The navigation head of a driverless truck needs a housing for its computer, 120 x 146 x 34 mm and 15 W, which hangs on a door at the rear. The housing stands on a floor plate of 176 x 110 mm, has a lid above it, and may be up to 250 mm high. Heights here are from its lower edge. In its left side, centred at 94 mm, sits a keypad with a body of 66 x 134 mm and four M3 screws at 80 x 154 mm. In front, centred at 170 mm, two lidar brackets are held by four M4 screws at 108 x 34 mm, and a cable with a 12 mm grommet passes between them. Fitters work from outside only. The truck stays indoors; 500 are needed a year.

One sheet can make the front, both sides and the door's frame. It is 2 mm DC01, laser-cut and bent four times into a C, 180 mm wide, 114 deep and 226 high, so that the floor plate fits inside it. At the rear it turns in by 20 mm on each side. These lips stiffen the open edge and carry the door's four screws, and the opening of 140 mm between them lets the computer in.

Threads in 2 mm sheet would be too short, and nobody can hold a nut inside. So all the screw holes are sized for clinch nuts: M4 for door and brackets, M3 for the keypad.

The keypad's window is 68 x 136 mm, 1 mm clear of its body all round. The front has the 12 mm cable hole and, near the top where warm air gathers, a vent of 16 x 10 mm. Floor and lid are welded on before powder-coating.

The part in FreeCAD (millimetres):

```python
"""Head box. z counts from the ground under the truck, so the box's lower edge is at z = 1200; its front looks to -y, its left side to +x."""

import FreeCAD as App
import Part
from FreeCAD import Vector

SIDES = (-1, 1)
AHEAD = Vector(0, -1, 0)
ASTERN = Vector(0, 1, 0)


def grid(xs, ys):
    return [(x, y) for x in xs for y in ys]


def rounded_box(x0, x1, y0, y1, z0, z1, r, way):
    """A box between those bounds, with its edges along way rounded."""
    box = Part.makeBox(x1 - x0, y1 - y0, z1 - z0, Vector(x0, y0, z0))
    edges = [e for e in box.Edges if abs(e.tangentAt(e.FirstParameter).dot(way)) > 0.99]
    return box.makeFillet(r, edges)


def drill(d, depth, mouths, way):
    """Cutters for holes of that depth, from their mouths along way, 1 mm longer at both ends."""
    return [Part.makeCylinder(d / 2, depth + 2, Vector(*mouth) - way, way) for mouth in mouths]


CLINCH_NUTS = {3: (4.2, 6.3, 1.5), 4: (5.4, 7.9, 2)}  # hole, outside, height
NAV_LOW = 1200
NAV_TOP = 1426
NAV_X = 90
NAV_Y = 57
NAV_T = 2
DOOR_SCREWS = grid((-79, 79), (NAV_LOW + 20, NAV_TOP - 20))
KEYPAD_Z = 1294
KEYPAD_SCREWS = grid((-40, 40), (-77, 77))
BRACKET_Z = 1370
BRACKET_SCREWS = grid((54,), (-17, 17))


def make_head_box():
    # bent sheet, open at the top, the bottom and between the door flanges
    outside = rounded_box(-NAV_X, NAV_X, -NAV_Y, NAV_Y, NAV_LOW, NAV_TOP, 4, Vector(0, 0, 1))
    x, y = NAV_X - NAV_T, NAV_Y - NAV_T
    inside = rounded_box(-x, x, -y, y, NAV_LOW - 1, NAV_TOP + 1, 4 - NAV_T, Vector(0, 0, 1))
    door = Part.makeBox(2 * (NAV_X - 20), NAV_T + 2, NAV_TOP - NAV_LOW + 2, Vector(20 - NAV_X, y - 1, NAV_LOW - 1))
    sheet = outside.cut(inside).cut(door)

    cutters = drill(CLINCH_NUTS[4][0], NAV_T, [(x, NAV_Y, z) for x, z in DOOR_SCREWS], AHEAD)
    cutters.append(rounded_box(NAV_X - 3, NAV_X + 1, -34, 34, KEYPAD_Z - 68, KEYPAD_Z + 68, 3, Vector(1, 0, 0)))
    cutters += drill(CLINCH_NUTS[3][0], NAV_T, [(NAV_X, y, KEYPAD_Z + z) for y, z in KEYPAD_SCREWS], Vector(-1, 0, 0))
    cutters += drill(CLINCH_NUTS[4][0], NAV_T, [(s * x, -NAV_Y, BRACKET_Z + z) for x, z in BRACKET_SCREWS for s in SIDES], ASTERN)
    cutters += drill(12, NAV_T, [(0, -NAV_Y, BRACKET_Z)], ASTERN)  # lidar cable
    cutters.append(rounded_box(26, 42, -NAV_Y - 1, -NAV_Y + 3, 1406, 1416, 3, ASTERN))  # vent
    for cutter in cutters:
        sheet = sheet.cut(cutter)
    return sheet.removeSplitter()


result = make_head_box()
Part.show(result)
```
